Three hand levers pump water in a toy excavator, and each is made of two halves; this is the left one, 180,000 a year. Measure from the lever's axle and from the seam. The axle lies in a slot for 5 mm in a drafted floor plate that stands 6.6 to 9.2 mm from the seam at its foot and 6.77 to 9.03 mm at the axle; a hood closes the space at 10.1 mm. The pump rod comes in from the front, 5.6 mm wide, with a 3 mm cross pin 11 mm above the axle that reaches 4.5 mm from the seam.

A handle presses onto a tenon 2.6 mm thick, 5.6 mm wide over both halves and 3.6 mm long, starting 34.4 mm up. The lever swings 55° forward; backward, one of the three goes to 55°, one to 51°, and one stops 3° before upright. Forward, its front lands on a floor post; backward, something must land on a rib 7 to 11 mm from the axle. The right half has 2.46 mm pegs, 3 mm long, on the axle and near the top. A blocked pump loads the cross pin with 95 N.

The two halves close on the rod's cross pin, so the pin needs no fastening. Each half takes 47.5 N of the blocked load in a 3.25 mm hole through its 1.6 mm wall, of which the lead-ins leave about 1 mm to bear: 47.5 / (3 x 1) = 16 MPa, which ABS carries.

I mould the half-axle onto the shell. It is 5 mm thick, has a shoulder that keeps about 0.3 mm from the floor plate, and ends at 9.8 mm, inside the hood. A hole up its middle keeps the wall even, so it does not sink.

The shell is 4.6 mm deep and hollow, open to the front where the rod swings. A tail, 11 mm long, points down and back and meets the rear rib. Six-sided sockets, 2.4 mm across, take the right half's pegs, and half of the tenon stands on the tip, so the pressed handle ties the two halves together at the top. The sockets are 3.2 mm deep, 0.2 mm more than the pegs are long: at 3 mm a peg could bottom and hold the seam open. That leaves 1.4 mm of wall behind them.

The part in build123d (millimetres):

```python
"""Left lever shell."""

import math
from build123d import *

DRAFT, RIB_DRAFT = 1.0, 0.75  # degrees: outer walls; ribs and bosses
TRIM_PEG = 2.4
PEG_GRIP = 3
SMALL_TIGHT = 0.06
PLAY = 0.25  # a running pin is this much smaller than its hole
SIDE_PLAY = 0.3
LEAD = 0.3  # lead-in chamfers
AXLE = 5
AXLE_END = 9.8
LEVER_HALF, LEVER_WALL, LEVER_TIP, CRANK, CRANK_PIN = 4.6, 1.6, 34.4, 11, 3
LEVER = [(-4, -4, 3.9), (4, -4, 3.9), (4, 13, 10), (2.8, 19, 10), (2.8, 30, 6), (2.2, LEVER_TIP), (-2.2, LEVER_TIP), (-5.8, 27, 8), (-4, 14, 20)]
LEVER_ROOMS = [[(-2.7, -6), (6, -6), (6, 22), (1.5, 22), (1.5, 24.5), (-4, 24.5), (-2.7, 14)], [(-2.4, 29.8), (1.3, 29.8), (1, 32.6), (-1.2, 32.6)]]
TAIL_ANGLE = -146
TAIL_LONG = 11
TAIL_HALF = 3
TAIL_ROOM = (5.2, 9.6, -1.6, 1.6, 0.5)
LEVER_NICHE = [(-2.8, 15), (2, 15), (1.6, 19.5, 4), (-0.9, 22.5), (-3.1, 19.5, 4)]
LEVER_PEGS = [(0, 0), (-1.2, 27)]
HANDLE_TENON = (2.6, 5.6, 3.6)
SADDLE_IN = 6.6
DIMPLE_DEEP = 0.3


def polar(length, angle, start=(0, 0)):
    return (start[0] + length * math.cos(math.radians(angle)), start[1] + length * math.sin(math.radians(angle)))


def lean(height, angle=DRAFT):
    """How far a drafted wall leans in over its height."""
    return abs(height) * math.tan(math.radians(angle))


def path(corners, closed=False):
    """Lines through corners (x, y), with an arc at each corner (x, y, radius)."""
    spots, runs = [Vector(*c[:2]) for c in corners], []
    for k, (corner, here) in enumerate(zip(corners, spots)):
        if len(corner) < 3 or corner[2] <= 0:
            runs.append((here, None, here))
            continue
        back, on = (spots[k - 1] - here).normalized(), (spots[(k + 1) % len(spots)] - here).normalized()
        half, radius = math.acos(back.dot(on)) / 2, corner[2]
        crown = here + (back + on).normalized() * (radius / math.sin(half) - radius)
        runs.append((here + back * (radius / math.tan(half)), crown, here + on * (radius / math.tan(half))))
    edges = []
    for run, after in zip(runs, runs[1:] + [runs[0] if closed else None]):
        if run[1] is not None:
            edges.append(Edge.make_three_point_arc(*run))
        if after and (after[0] - run[2]).length > 1e-6:
            edges.append(Edge.make_line(run[2], after[0]))
    return Wire(edges)


def anticlockwise(corners):
    area = sum(a[0] * b[1] - a[1] * b[0] for a, b in zip(corners, corners[1:] + corners[:1]))
    return corners if area > 0 else corners[::-1]


def sketch(shape):
    return Face(path(anticlockwise(shape), True)) if isinstance(shape, list) else shape


def circle(d, at=(0, 0)):
    return Face(Wire.make_circle(d / 2, Plane((*at, 0))))


def rect(x0, x1, y0, y1, r=0):
    return [(x0, y0, r), (x1, y0, r), (x1, y1, r), (x0, y1, r)]


def hexagon(across, at=(0, 0)):
    return [polar(across / math.sqrt(3), 30 + 60 * k, at) for k in range(6)]


def prism(shape, start, end, angle=DRAFT, plane=Plane.XY):
    """A sketch extruded from one level of a plane to another, narrowing by the draft on its way."""
    base = plane.offset(start)
    pull = base.z_dir * math.copysign(1, end - start)
    with BuildPart() as feature:
        extrude(base * sketch(shape), amount=abs(end - start), dir=pull)
        if angle:
            draft(feature.faces().filter_by(lambda f: abs(f.normal_at().dot(pull)) < 0.5), Plane(base.origin, z_dir=pull), angle)
    return feature.part


def pad(shape, start, end, angle=DRAFT, plane=Plane.XY):
    add(prism(shape, start, end, angle, plane))


def pocket(shape, start, end, angle=DRAFT, plane=Plane.XY):
    add(prism(shape, start, end, angle, plane), mode=Mode.SUBTRACT)


def turned(profile, at=(0, 0), plane=Plane.XY):
    """A profile of (radius, level) revolved about the plane's normal."""
    with BuildPart() as feature:
        revolve(Plane.XZ * sketch(profile), Axis.Z)
    return plane.location * Pos(*at) * feature.part


def peg(d, at, start, end, plane=Plane.XY, angle=0):
    """A pin with a lead-in at its tip."""
    neck, tip = end - math.copysign(LEAD, end - start), d / 2 - lean(end - start, angle)
    add(turned([(0, start), (d / 2, start), (tip, neck), (tip - LEAD, end), (0, end)], at, plane))


def hole(d, at, start, end, plane=Plane.XY, lead=LEAD, angle=0):
    """A hole with a lead-in at its mouth."""
    neck = start + math.copysign(lead, end - start)
    mouth = [(d / 2 + lead, start), (d / 2, neck)] if lead else [(d / 2, start)]
    add(turned([(0, start), *mouth, (d / 2 - lean(end - start, angle), end), (0, end)], at, plane), mode=Mode.SUBTRACT)


def socket(d, at, start, end, plane=Plane.XY):
    """A six-sided hole for a round peg, which it grips along six lines. It is drafted beyond the peg's reach."""
    deep = abs(end - start) > PEG_GRIP + 1.5
    grip = start + math.copysign(PEG_GRIP, end - start) if deep else end
    pocket(hexagon(d, at), start, grip, 0, plane)
    if deep:
        pocket(hexagon(d, at), grip, end, DRAFT, plane)


def level_edges(part, level):
    return part.edges().filter_by(lambda e: abs(e.bounding_box().min.Z - level) < 1e-3 and abs(e.bounding_box().max.Z - level) < 1e-3)


def other_hand(part):
    with BuildPart() as piece:
        add(part)
        mirror(about=Plane.XY, mode=Mode.REPLACE)
    return piece.part


LEVER_INSIDE = LEVER_HALF - LEVER_WALL


def lever_shell(shell, pegs):
    """Half a lever with its end of the axle and half of the handle's tenon. The two halves close on the cross pin of the pump rod."""
    thick, wide, long = HANDLE_TENON
    pad(LEVER, 0, LEVER_HALF)
    chamfer(level_edges(shell.part, LEVER_HALF), 0.4)
    pad(Rot(Z=TAIL_ANGLE) * sketch(rect(0, TAIL_LONG, -TAIL_HALF, TAIL_HALF, 0.6)), 0, LEVER_HALF)
    for room in [*LEVER_ROOMS, Rot(Z=TAIL_ANGLE) * sketch(rect(*TAIL_ROOM))]:
        pocket(room, 0, LEVER_INSIDE)
    pocket(LEVER_NICHE, LEVER_HALF, LEVER_HALF - DIMPLE_DEEP, 10)
    pad(rect(-thick / 2, thick / 2, LEVER_TIP - 1, LEVER_TIP + long, 0.5), 0, wide / 2, 0)
    pad(circle(AXLE), 0, LEVER_INSIDE + 0.5, -DRAFT)
    pad(circle(AXLE + 2), LEVER_HALF - 0.5, SADDLE_IN - SIDE_PLAY / 2, 0)
    peg(AXLE, (0, 0), SADDLE_IN - SIDE_PLAY / 2, AXLE_END, angle=RIB_DRAFT)
    hole(CRANK_PIN + PLAY, (0, CRANK), LEVER_INSIDE, LEVER_HALF, lead=0.2)
    hole(TRIM_PEG + 0.2, (0, 0), AXLE_END, LEVER_WALL if pegs else LEVER_HALF, lead=0, angle=DRAFT)
    for at in LEVER_PEGS:
        if pegs:
            peg(TRIM_PEG + SMALL_TIGHT, at, 0, -PEG_GRIP)
        else:
            socket(TRIM_PEG, at, 0, PEG_GRIP + 0.2)  # deeper than the peg is long, so that the seam closes first


with BuildPart() as shell:
    lever_shell(shell, pegs=False)

result = other_hand(shell.part)
```
